Design the bare board, outline and holes, for a small quadcopter's controller; the circuit is laid out separately. Use the board's centre as datum, with x and y pointing at the rotors, in mm.

- Four silicone grommets with 3.6 waists and 1.0 grooves sit at (±12.75, ±12.75). They are already closed rings and must go in by hand.
- Propeller guards of 18.1 radius stand around (±32.5, 0) and (0, ±32.5), and overlap the board's height.
- Each motor connects by three 0.55 pins at 1.27 pitch, near the edge that faces it.
- Two battery leads of 1.5 over their insulation, four video wires and one aerial wire, each 0.5, are soldered in.
- Up to 21.5 A for seconds.
- Board area is scarce.
- 10,000 a year.

The board needs all the area that the guards leave. They come in to 32.5 - 18.1 = 14.4 mm from the centre, so a plain 30.2 mm square would hit them. I keep corner ears out to 15.1 mm for the grommets and waist the edges between them to 13.3 mm, which clears the guards by 1.1 mm.

Each grommet hole is 3.6 mm and opens to its corner through a 2.6 mm mouth. The rubber squeezes in from the side and then stays.

The board is FR4, 1.0 mm thick to suit the grooves, etched in several layers to carry the current, and routed.

Each motor's three pins have 0.75 mm holes, 1.1 mm inside the waisted edge, with the first 5.4 mm from the edge's middle. The battery leads have 1.5 mm holes side by side near one corner. The video and aerial wires have 0.5 mm holes near opposite edges. Small scallops line the waisted edges.

CAD program (build123d, mm):

```python
"""Flight board."""

import functools
import math
from build123d import *

STACK = 25.5  # the standard whoop hole square, its sides along x and y
POST = STACK / math.sqrt(2)
ROTORS = [("rear right", 135, -1, 65), ("front right", 225, 1, 62), ("rear left", 45, 1, 112), ("front left", 315, -1, 24)]
BOARD_TURN = -45
FLIGHT_T = 1.0
FLIGHT_EAR = 15.1
FLIGHT_WAIST = 13.3
NOTCH_R, NOTCH_SINK = 0.5, 0.25
PIN_PITCH = 1.27
PIN_FROM_EDGE = 1.1
PIN_FIRST = 5.4
PIN_HOLE = 0.75
BATTERY_PADS, BATTERY_HOLE = [(-11.5, 9.2), (-9.2, 11.5)], 1.5
HARNESS_PADS, AERIAL_PAD, WIRE_HOLE = [(-12.2, 3.0 - 1.3 * k) for k in range(4)], (12.2, -2.6), 0.5
GROMMET_WAIST = 3.6
FORK_MOUTH = 2.6


def polar(radius, degrees):
    return radius * math.cos(math.radians(degrees)), radius * math.sin(math.radians(degrees))


def outline(points):
    """A face through (x, y) or (x, y, corner radius)."""
    with BuildSketch(mode=Mode.PRIVATE) as sketch:
        with BuildLine():
            Polyline([p[:2] for p in points], close=True)
        make_face()
        for x, y, radius in (p for p in points if len(p) > 2 and p[2]):
            fillet(sketch.vertices().sort_by_distance((x, y, 0))[0], radius)
    face = sketch.face()
    return face if face.normal_at().Z > 0 else -face


def motor_pins(bearing):
    """The three lead pins of a motor, in the board's x and y; its bearing is counted from the craft's axes, 45 degrees off the board's.
    The pins lie toward the grommets at (12.75, 12.75) and (-12.75, -12.75)."""
    out, toward = polar(1, bearing - BOARD_TURN), polar(1, bearing - BOARD_TURN + (90 if bearing in (315, 135) else -90))
    reach = FLIGHT_WAIST - PIN_FROM_EDGE
    return [(round(out[0] * reach + toward[0] * s, 3), round(out[1] * reach + toward[1] * s, 3)) for s in (PIN_FIRST + k * PIN_PITCH for k in range(3))]


def forks(waist):
    """The four corner holes of the 25.5 pattern, each open to its corner for the rubber to slide in."""
    with BuildSketch(mode=Mode.PRIVATE) as sketch:
        with PolarLocations(POST, 4, start_angle=45):
            Circle(waist / 2)
            Rectangle(5, FORK_MOUTH, align=(Align.MIN, Align.CENTER))
    return sketch.sketch


@functools.cache
def flight_plan():
    edge = [(FLIGHT_EAR, -FLIGHT_EAR), (FLIGHT_EAR, -11.6, 1.5), (FLIGHT_WAIST, -9.7, 1.5), (FLIGHT_WAIST, 9.7, 1.5), (FLIGHT_EAR, 11.6, 1.5)]
    with BuildSketch(mode=Mode.PRIVATE) as plan:
        add(outline([(x * c - y * s, x * s + y * c, *r) for c, s in ((1, 0), (0, 1), (-1, 0), (0, -1)) for x, y, *r in edge]))
        add(forks(GROMMET_WAIST), mode=Mode.SUBTRACT)
        with PolarLocations(0, 4):
            with Locations(*[(FLIGHT_WAIST + NOTCH_R - NOTCH_SINK, side * (PIN_FIRST + (k - 0.5) * PIN_PITCH)) for side in (1, -1) for k in range(4)]):
                Circle(NOTCH_R, mode=Mode.SUBTRACT)
    return plan.sketch


with BuildPart() as board:
    with BuildSketch():
        add(flight_plan())
        with Locations(*[pin for _, bearing, *_ in ROTORS for pin in motor_pins(bearing)]):
            Circle(PIN_HOLE / 2, mode=Mode.SUBTRACT)
        with Locations(*BATTERY_PADS):
            Circle(BATTERY_HOLE / 2, mode=Mode.SUBTRACT)
        with Locations(*HARNESS_PADS, AERIAL_PAD):
            Circle(WIRE_HOLE / 2, mode=Mode.SUBTRACT)
    extrude(amount=FLIGHT_T)

result = board.part
```
